We need 1,600 wheels a year, four for each vacuum gate valve. They carry a carriage along a flat steel box, and take the thrust when its gate is pressed shut: 1250 N over four wheels, about 310 N each.

Each wheel turns on a 625 ball bearing, 5 x 16 x 5 mm, of hardened 440C steel. Measured outwards from the carriage's side, the bearing lies from 1.5 to 6.5 mm, and the space ends at 8.8 mm. Its inner ring, 8.5 mm across, is held endways on the axle. The wheel may touch only the outer ring.

The axle's centre has to run 11.8 mm above the lower track. The upper track is 24 mm above the lower one, and the wheel rolls on it when the valve hangs upside down.

Everything runs without grease at 1e-8 mbar. The wheel must stay on its bearing through bakes at 150 °C.

With the axle 11.8 mm above the track, the wheel is 23.6 mm across. That leaves 0.4 mm to the other track, so it touches only one at a time and can roll.

It is turned from 304 stainless, which stands the vacuum and the bake bare. Tread and bearing seat are cut in one chucking, so they run true to each other.

The seat is 15.994 mm, a light press on the 16 mm bearing. The bake undoes that: 304 grows about 7e-6 per degree more than 440C, and 16 x 130 x 7e-6 = 0.015 mm, more than the 0.006 mm of interference. So a lip 0.8 mm thick lies behind the bearing, on the carriage's side, and stops the wheel from sliding off outwards. Its 14 mm bore overlaps the outer ring by 1 mm and stays well clear of the inner one. The lip's face runs 0.7 mm from the carriage, which limits movement the other way.

A chamfer at the open end leads the bearing in.

The model, in build123d:

```python
"""Wheel. Its lip lies behind the bearing, and so keeps it on when a bake loosens the fit."""

from build123d import *

EDGE = 0.3  # broken edges
TIGHT = 0.006
WELD_PLAY = 0.4  # of what fits in or round the welded box
BODY_H = 32
WALL = 4
INNER_H = BODY_H - 2 * WALL
WHEEL_BEARING = (5, 8.5, 16, 5)
WHEEL_D = INNER_H - WELD_PLAY
WHEEL_GAP = 0.7
AXLE_SEAT, _, WHEEL_BORE, WHEEL_W = WHEEL_BEARING
AXLE_COLLAR = 1.5
WHEEL_FACE = AXLE_COLLAR + WHEEL_W
WHEEL_INSIDE = [(WHEEL_BORE + 2 * EDGE, WHEEL_FACE), (WHEEL_BORE - TIGHT, WHEEL_FACE - 0.5),
                (WHEEL_BORE - TIGHT, AXLE_COLLAR), (WHEEL_BORE - 2, AXLE_COLLAR), (WHEEL_BORE - 2, WHEEL_GAP)]
WHEEL = [WHEEL_GAP, (WHEEL_D, WHEEL_FACE)]


def outline(steps, edge=0):
    """The corners of a stepped round, its two ends chamfered by edge."""
    heights = [steps[0]] + [z for _, z in steps[1:]]
    points = [p for (d, z), below in zip(steps[1:], heights) for p in ((d, below), (d, z))]
    if edge:
        (d0, z0), (d1, z1) = points[0], points[-1]
        points = [(d0 - 2 * edge, z0), (d0, z0 + edge), *points[1:-1], (d1, z1 - edge), (d1 - 2 * edge, z1)]
    return points


points = outline(WHEEL, EDGE) + WHEEL_INSIDE

with BuildPart() as p:
    with BuildSketch(Plane.XZ):
        Polygon(*[(d / 2, z) for d, z in points], align=None)
    revolve(axis=Axis.Z)

result = p.part
```
